- Guides the hoisting string of a toy crane: one at the jib's tip, one in the hook block. The same part serves both, 60,000 a year.
- It sits fast on a 2 mm steel axle, which turns in its supports and has a 4 mm knurl under the pulley, centred in the jib and 1.5 mm off the middle in the block.
- The supports' inner faces are 20 mm apart in the jib and 10 mm apart in the block. The pulley must not rub on them.
- The string is 0.8 mm thick. The block hangs on two falls, which should be about 16 mm apart.
- String pull: 0.17 N in work, 9.1 N at stall, so up to 18 N on the axle.
- Slow turning, no lubrication, indoor use.
- A child may push it on the axle by hand.

Falls 16 mm apart settle the groove: 15 mm at its root plus one string thickness gives 15.8 mm. I take the rim to 20 mm, so the groove is 2.5 mm deep, about three strings. It narrows from 2 mm at the rim to 0.9 mm at the root, which centres the 0.8 mm string and gives the mould its draft.

At 60,000 a year injection moulding is the obvious process, in polypropylene, which is cheap and gives enough to be pressed on a knurl. The groove faces outward, so the mould's jaws part sideways, while cores from both ends shape the hub.

The bore is 1.95 mm for the 2 mm axle. The hub is 9 mm long: it covers the knurl, keeps the pulley square and leaves 0.5 mm at each side in the narrower block. Between hub and rim the web is only 1.8 mm thick, which saves material and avoids a thick section that would sink.

The model, in CadQuery:

```python
"""Pulley."""

import cadquery as cq

STRING_D = 0.8
PULLEY_D, GROOVE_D, PULLEY_W, HUB_D, HUB_L = 20, 15, 3.6, 5, 9
AXLE_D = 2
AXLE_PRESS = 0.05


def turned(*points):
    """A solid of revolution about z from its half section (r, z)."""
    return cq.Workplane("XZ").polyline(points).close().revolve(360, (0, 0), (0, 1))


bore, hub, root, rim, side = (AXLE_D - AXLE_PRESS) / 2, HUB_D / 2, GROOVE_D / 2, PULLEY_D / 2, PULLEY_W / 2
web, land = 0.9, 0.8
half = [(bore, HUB_L / 2 - 0.3), (bore + 0.3, HUB_L / 2), (hub - 0.1, HUB_L / 2), (hub, web), (root - 1.6, web),
        (root - 1, side), (rim, side), (rim, side - land), (root, STRING_D / 2 + 0.05)]

result = turned(*half, *((r, -z) for r, z in half[::-1]))
```
